Air leaves a robot vacuum's filter through a wide, flat slot and must turn down into the fan's round inlet. A flat base plate already exists; this part makes it a duct.

Datum: floor under the robot's centre; y rearward, z up.

- Base plate: top at z 58.5. Its edge is an arc of radius 22 round the fan's inlet at (48, -16), joined by straight lines from (68.9, -9.2) to (45, 53) and from (32.2, -31.3) to (-45, 53), then square back to y 60. A locating rib stands 1.65 mm inside the edge, 1.2 high; it ends at y 57 on each side and leaves the rear open.
- Filter outlet: 82 wide, z 58.6 to 64.4, facing the duct's end at y 60. A foam gasket, 88 wide and up to z 67.4, lies between them and needs a flat face.
- Robot's top cover: underside at z 68.3.

Suction reaches 1 kPa. The joint must be airtight. 100,000 a year.

Height is scarce, so the cover takes all there is: its top is at z 68, 0.3 mm under the robot's cover. With a 1.5 mm roof that leaves 8 mm for the air.

It is a shallow ABS tray, moulded in one shot and welded to the base for an airtight seam. The walls are 1.5 mm and follow the base's edge, so they pass the locating rib with 0.15 mm to spare. Flat on flat doesn't weld airtight reliably, so the foot has an energy director for ultrasonic welding: a pointed ridge 0.4 mm high and 0.8 mm wide along its middle, which melts into the seam. It runs up to the mouth's edges, where the gasket takes over. Its section of 0.16 mm², spread over the 1.5 mm foot, leaves a film of 0.11 mm at most, so at least 0.19 mm stays free under the robot's cover.

At the rear a wall stays standing round a mouth 84 mm wide and 5.9 high, slightly wider than the filter's outlet. The mould's halves shut on each other along the mouth's upright edges. With the walls' lean of 0.6° they would soon wear the steel, so they lean 3°; the mouth is still 83.3 mm wide at its top. The gasket presses on this wall up to z 67.4. For that reason the outer top edges are rounded by 2 mm everywhere but here.

Suction bends the roof most across its 87 mm width: 0.001 × 87² / 8 = 0.95 N mm per millimetre, or 2.5 MPa. It sags by 1.2 mm at worst, which the 8 mm can spare.

The part in build123d (millimetres):

```python
"""Duct cover."""

from math import cos, radians, sin
from build123d import *

WALL = 2
DRAFT = 0.6
SHUT_OFF = 3  # lean of an edge along which the mould's halves shut on each other
COVE = WALL / 2  # default radius of eased(); the corners under this part's roof take DUCT_WALL / 2
FAN_AT = (48, -16)
DUCT_Z = (57, 68)
DUCT_WALL = 1.5
DUCT_HALF = 45
DUCT_MOUTH_Y = 60
OUTLET_Z = (58.6, 64.4)
RIDGE = 0.4  # height of the energy director, which is twice as wide


def polar(r, angle, about=(0, 0)):
    return about[0] + r * cos(radians(angle)), about[1] + r * sin(radians(angle))


def poly(points, r=0):
    with BuildSketch() as s:
        Polygon(*points, align=None)
        if r:
            fillet(s.vertices(), r)
    return s.sketch


def rect(x0, x1, y0, y1, r=0):
    return poly([(x0, y0), (x1, y0), (x1, y1), (x0, y1)], r)


def prism(sketch, z0, z1, taper=DRAFT):
    """The sketch at z0, extruded to z1; it narrows on the way by the taper."""
    with BuildPart() as p:
        extrude(sketch.moved(Pos(0, 0, z0)), amount=z1 - z0, dir=(0, 0, 1))
    neutral = Plane((0, 0, z0), z_dir=(0, 0, 1 if z1 > z0 else -1))
    return [s.draft([f for f in s.faces() if abs(f.normal_at().Z) < 0.5], neutral, taper) if taper else s for s in p.solids()]


def pad(sketch, z0, z1, taper=DRAFT):
    add(prism(sketch, z0, z1, taper))


def pocket(sketch, z0, z1, taper=DRAFT):
    add(prism(sketch, z0, z1, taper), mode=Mode.SUBTRACT)


def level(z):
    """A filter for the edges that lie at this height."""
    return lambda edge: all(abs((edge @ t).Z - z) < 0.01 for t in (0, 0.5, 1))


def eased(solids, z, r=COVE):
    """The solids, with their edges at this height rounded."""
    return [s.fillet(r, s.edges().filter_by(level(z))) for s in solids]


def cut(solids):
    add(solids, mode=Mode.SUBTRACT)


def duct_plan(by, mouth):
    r = 22 + by
    with BuildSketch() as s:
        with BuildLine():
            first, last = polar(r, 18, FAN_AT), polar(r, 224, FAN_AT)
            ThreePointArc(last, polar(r, -60, FAN_AT), first)
            Polyline(first, (DUCT_HALF + by, 53), (DUCT_HALF + by, mouth), (-DUCT_HALF - by, mouth), (-DUCT_HALF - by, 53 - by / 2), last)
        make_face()
    return s.sketch


z0, z1 = DUCT_Z[0] + DUCT_WALL, DUCT_Z[1]
with BuildPart() as p:
    pad(duct_plan(0, DUCT_MOUTH_Y), z0, z1)
    fillet([e for e in p.edges().group_by(Axis.Z)[-1] if e.center().Y < DUCT_MOUTH_Y - 1], 2)
    # energy director along the middle of the foot, drawn as moulded; welding melts it into the seam
    seam, tip = duct_plan(-DUCT_WALL / 2, DUCT_MOUTH_Y - DUCT_WALL / 2), z0 - RIDGE
    pad(seam, tip, z0, -45)
    pocket(seam, tip, z0, 45)
    cut(eased(prism(duct_plan(-DUCT_WALL, DUCT_MOUTH_Y - DUCT_WALL), z0, z1 - DUCT_WALL), z1 - DUCT_WALL, DUCT_WALL / 2))
    pocket(rect(3 - DUCT_HALF, DUCT_HALF - 3, DUCT_MOUTH_Y - 2, DUCT_MOUTH_Y + 1), tip - 0.1, OUTLET_Z[1], SHUT_OFF)  # the mouth, which also parts the ridge

result = p.part
```
